This lid closes the robot's power connection box and carries the socket for the cabinet's plug. The plug is heavy and is pulled by hand, so the lid must not flex.

Seen from outside, measured from the box's centre:
- The box's rim is 220 wide and 180 high, with 12 mm corners. It has M6 threads at ±100 and ±80.
- The cores enter the box at the back, 58 to one side and 49 down.
- The socket needs a cut-out of 112 × 36 mm. Its flange is 140 × 43, with four holes for M4 screws at 130 × 32. The screws are driven from outside.
- An earth lead inside the box ends on an M6 stud with 4 mm of thread, which the lid must hold.

The joint to the box is bedded in sealant for IP65, and the lid must make electrical contact through its screws. We build 1,000 robots a year, with one lid each.

Threads settle the thickness. The socket's M4 screws and the M6 earth stud both need about 4 mm of steel, so the lid is 4 mm S355 plate. Steel holds such short threads better than aluminium, and nuts inside the box would be hard to reach.

Its outline, cut-out and holes are laser cut in one go, and then five threads are tapped. It is tumbled and powder coated, with the earth point masked and the four M4 threads plugged.

- **Outline.** 220 × 180 mm with 12 mm corners, flush with the box. Four 6.6 mm holes take the M6 screws, with toothed washers under their heads that bite through the coat to the steel.
- **Socket.** Its centre is 20 mm to the cores' side and 40 mm down, close to where they enter, so they run forward with little sideways bend. The flange stays clear of the corner screws.
- **Earth stud.** It stands 50 mm to the other side and 45 mm up, away from the socket, where a spanner has room. All five threads go right through the lid, so the stud and the socket's screws are set in thread sealant to keep IP65; the stud's shoulder makes the contact, on the bare steel round its hole.

The part in OpenSCAD (millimetres):

```openscad
// Motor box lid. Its inner face lies on z = 0; seen from outside, x runs to the left and y down.

$fn = 96;

box_width = 220;
box_height = 180;
box_lid = 4;
box_radius = 12;

clear_m6 = 6.6;
m4 = 4;  // tapped, at the full diameter of the thread
m6 = 6;

motor_socket_at = [-20, 40];
motor_socket_window = [112, 36];  // cut-out of a size 24 B housing
motor_socket_radius = 4;
lid_earth_spot = [50, -45];

function corners(width, height) =
    [for (c = [[-1, -1], [1, -1], [1, 1], [-1, 1]]) [c.x * width / 2, c.y * height / 2]];

box_spots = corners(box_width - 20, box_height - 20);
motor_socket_spots = corners(130, 32);

module outline(size, radius) {
    offset(r = radius)
        square([size.x - 2 * radius, size.y - 2 * radius], center = true);
}

module holes(d, spots) {
    for (spot = spots)
        translate(spot)
            circle(d = d);
}

linear_extrude(height = box_lid)
    difference() {
        outline([box_width, box_height], box_radius);
        holes(clear_m6, box_spots);
        translate(motor_socket_at) {
            outline(motor_socket_window, motor_socket_radius);
            holes(m4, motor_socket_spots);
        }
        holes(m6, [lid_earth_spot]);
    }
```
